A stack of 145 of these sheets, 50.75 mm long, forms the stator core of an eight-pole servo motor that runs at 7000 rpm, so its field alternates at 467 Hz. The stack is shrunk into an aluminium bore of 48 mm JS6 and must stay tight at 125 °C, and a rotor of 26.2 mm diameter turns inside it. It carries twelve coils of 72 turns of 0.335 mm wire (0.374 over the enamel), laid by a needle that works from the bore and needs a free lane of 1.4 mm between neighbouring coils, over slot liners 0.2 mm thick; the yearly need is 870,000 sheets.

870,000 sheets a year justify a progressive die. Strip of M270-35A, 0.35 mm thick, keeps eddy losses down at 467 Hz, and its bonding varnish joins the stack without welds.

The outside is 48.10 ±0.02 mm. Of the nominal 0.10 mm shrink fit, 125 °C takes about 0.06. With sheet and bore both at their limits, 0.072 mm is there cold and about 0.012 at 125 °C, so the stack stays tight. An outside of 48.09 ±0.038 mm would have only 0.044 cold, which is gone near 100 °C, and the stack could be loose by about 0.015 mm at 125 °C. The closer band also keeps the tightest fit to 0.128, where the wider one would reach 0.136. The 27 mm bore leaves an air gap of 0.4.

Each coil has its own tooth, 3.6 mm wide with parallel flanks. A tooth's flux splits both ways into the yoke, which therefore needs at least 1.8 mm. It has 2.1 at its thinnest, behind the middle of a slot.

The slot mouth is 2.0 mm wide, so that the needle gets in. Beside the needle's lane, each coil side has 12.6 mm², and 72 turns in square packing take 72 × 0.374² = 10.1.

The part in build123d (millimetres):

```python
"""Lamination."""

from math import cos, radians, sin
from build123d import *

TEETH, STATOR_D, STATOR_BORE, SHRINK_FIT = 12, 48.0, 27.0, 0.10  # outside held within 0.02 each way: 0.04 of the fit is left in a housing at 125 C, and 0.012 at the limits
LAMINATION_T = 0.35
TOOTH_W, TIP_AT, YOKE_AT, SLOT_MOUTH = 3.6, 14.4, 21.2, 2.0
SLOT_ANGLE = 180 / TEETH


def slot_outline(inset=0.0):
    """The corners of the slot that lies along +x, from one side of its mouth round to the other."""
    c, s = cos(radians(SLOT_ANGLE)), sin(radians(SLOT_ANGLE))
    flank, tip, yoke = TOOTH_W / 2 + inset, TIP_AT + inset, YOKE_AT - inset
    beside_tooth = [(along * c + flank * s, along * s - flank * c) for along in (tip, yoke)]
    side = [((tip - s * SLOT_MOUTH / 2) / c, SLOT_MOUTH / 2), *beside_tooth]
    return [*[(x, -y) for x, y in side], (yoke / c, 0), *side[::-1]]


def slot_punch():
    """A slot with its mouth, which runs into the bore."""
    mouth = STATOR_BORE / 2 - 1
    return [(mouth, -SLOT_MOUTH / 2), *slot_outline(), (mouth, SLOT_MOUTH / 2)]


def slotted_ring(outside, bore):
    """The stator's section, with a tooth along +x."""
    with BuildSketch() as ring:
        Circle(outside / 2)
        Circle(bore / 2, mode=Mode.SUBTRACT)
        with PolarLocations(0, TEETH, SLOT_ANGLE):
            Polygon(*slot_punch(), align=None, mode=Mode.SUBTRACT)
    return ring.sketch


with BuildPart() as lamination:
    extrude(slotted_ring(STATOR_D + SHRINK_FIT, STATOR_BORE), LAMINATION_T)

result = lamination.part
```
